Where a drone's landing leg meets a crossbar, two half-clamps close round both tubes. This order is for one of the halves: four per craft, 1,600 a year.

Set the datum where the two axes cross, x up the leg, z out of the plane of the two tubes. The leg is 20 mm in diameter and runs through. The crossbar is 16 mm, leaves toward -y leaning 15.2 degrees toward +x, and its end stands 13 mm from the crossing. Both tubes are drilled for M3 bolts along z: the leg at the crossing, the bar 27 mm out along its axis. Your half lies on the +z side, and its mate meets it at z = 0.

A hard landing brings about 1,200 N from the bar into the leg. Bolt heads or nuts may come on your side, and nuts must not need a spanner in the narrow corners. It sees mud, fertiliser and sun.

Splitting the joint in the plane of both axes makes each half an open shell, which a plain two-part mould releases without slides. I use PA6 with 30% glass, which is stiff enough to grip, and the quantity carries a small tool.

A 3 mm wall follows both tubes: 44 mm along the leg, and out to 36 mm along the bar, so 23 mm of bar is held. At 1,200 N that is about 3 MPa of average pressure on the bar.

The face stops 0.3 mm short of the split, so the bolts pull on the tubes and not on the plastic. Besides the two bolts through the tubes, I add one in each corner between leg and bar, on webs that keep 3.5 mm under its seat, because the clamp would otherwise gape there.

Every bolt has a six-sided seat, 5.8 across and 1.5 deep, that takes a round M3 head or keeps a nut from turning. The ends and webs are drafted 1 degree.

CAD program (FreeCAD, mm):

```python
"""Bar clamp right."""

import math
import FreeCAD as App
import Part
from FreeCAD import Vector

CLEAR = {3: 3.4, 4: 4.5, 5: 5.5}  # ISO 273 clearance holes


def polar(r, angle, side=0.0):
    """The point r out along that bearing and so far to its left."""
    c, s = math.cos(math.radians(angle)), math.sin(math.radians(angle))
    return r * c - side * s, r * s + side * c


def tan(degrees):
    return math.tan(math.radians(degrees))


TEE_WALL, TEE_GAP, TEE_WEB, TEE_LUG, TEE_PAD_D, TEE_SEAT, TEE_DRAFT = 3, 0.3, 3.5, 7, 9, 12.6, 1  # the T clamps' halves and bolts
TEE_POCKET, TEE_POCKET_DEPTH = 5.8, 1.5  # six-sided seats that keep the nuts from turning
LEG_D = 20
SPLAY = 16
RAKE = 19
LEG_WAY = Vector(tan(SPLAY), tan(RAKE), -1).normalize()
BAR_D = 16
BAR_TEE = dict(run_d=LEG_D, run_l=44, branch_d=BAR_D, branch_l=36, lean=math.degrees(math.asin(LEG_WAY.x)), bolt_at=27)
X, Z = Vector(1, 0, 0), Vector(0, 0, 1)


def tee_bolts(run_d, run_l, branch_d, branch_l, lean, bolt_at):
    """x, y and height of the seat for each bolt: two in the crotches, one through the run, one through the branch. The run lies along x."""
    down = run_d / 2 + TEE_WALL + TEE_LUG / 2 + 0.5
    aside = (branch_d / 2 + TEE_WALL + TEE_LUG / 2 + 0.5) / math.cos(math.radians(lean))
    crotches = [(down * tan(lean) + side * aside, -down, TEE_GAP + TEE_WEB) for side in (1, -1)]
    return [*crotches, (0, 0, TEE_SEAT), (*polar(bolt_at, lean - 90), TEE_SEAT)]


def tee_cores(run_d, run_l, branch_d, branch_l, lean, bolt_at):
    """The two tubes that a tee grips, drawn on past its ends."""
    way = Vector(*polar(1, lean - 90), 0)
    return [Part.makeCylinder(run_d / 2, 4 * run_l, Vector(-2 * run_l, 0, 0), X),
            Part.makeCylinder(branch_d / 2, 2 * branch_l, way * 3, way)]


def drafted_block(start, end, width, height):
    """A block on the split face, centred on y, with drafted ends in x."""
    inset = height * tan(TEE_DRAFT)
    low, top, y = TEE_GAP, TEE_GAP + height, -width / 2
    profile = Part.makePolygon([Vector(start, y, low), Vector(end, y, low),
                                Vector(end - inset, y, top), Vector(start + inset, y, top),
                                Vector(start, y, low)])
    return Part.Face(profile).extrude(Vector(0, width, 0))


def tee_barrel(d, start, end):
    """Half a sleeve for a tube along x, with drafted ends."""
    sleeve = Part.makeCylinder(d / 2 + TEE_WALL, 4 * end, Vector(-2 * end, 0, 0), X)
    return drafted_block(start, end, 2 * d, d).common(sleeve)


def tee_lug(x, y):
    """The drafted web with round ends that carries a crotch bolt."""
    length, r, height = 0.4 * math.hypot(x, y), (TEE_LUG + 2) / 2, TEE_WEB + TEE_POCKET_DEPTH
    # half a cone closes each end of the block, which runs along y
    tip = Part.makeCone(r, r - height * tan(TEE_DRAFT), height, Vector(0, length / 2, TEE_GAP), Z, 180)
    lug = drafted_block(-r, r, length, height).multiFuse([tip, tip.rotated(Vector(), Z, 180)]).removeSplitter()
    lug.rotate(Vector(), Z, math.degrees(math.atan2(y, x)) - 90)
    return lug.translated(Vector(x * 0.8, y * 0.8, 0))


def tee_pocket(x, y, z):
    """The six-sided seat of a nut."""
    r = TEE_POCKET / 2 / math.cos(math.radians(30))
    corners = [Vector(x, y, z) + Vector(*polar(r, 60 * i), 0) for i in range(6)]
    return Part.Face(Part.makePolygon(corners + corners[:1])).extrude(Vector(0, 0, TEE_POCKET_DEPTH))


def tee_half(**sizes):
    """Half of a moulded T clamp, lying on its split face."""
    bolts, lean, run = tee_bolts(**sizes), sizes["lean"], sizes["run_l"] / 2
    half = tee_barrel(sizes["run_d"], -run, run)
    added = [tee_barrel(sizes["branch_d"], 5, sizes["branch_l"]).rotated(Vector(), Z, lean - 90)]
    added += [tee_lug(x, y) for x, y, _ in bolts[:2]]
    added += [Part.makeCone(TEE_PAD_D / 2 + 0.5, TEE_PAD_D / 2, TEE_WALL + TEE_POCKET_DEPTH, Vector(x, y, z - TEE_WALL))
              for x, y, z in bolts[2:]]
    half = half.multiFuse(added).removeSplitter()
    for seat in bolts:
        half = half.cut(tee_pocket(*seat))
    for core in tee_cores(**sizes):
        half = half.cut(core)
    for x, y, _ in bolts:
        half = half.cut(Part.makeCylinder(CLEAR[3] / 2, 2 * TEE_SEAT, Vector(x, y, -1)))
    return half.removeSplitter()


def bar_tee(hand):
    return dict(BAR_TEE, lean=hand * BAR_TEE["lean"])


result = tee_half(**bar_tee(1))
Part.show(result)
```
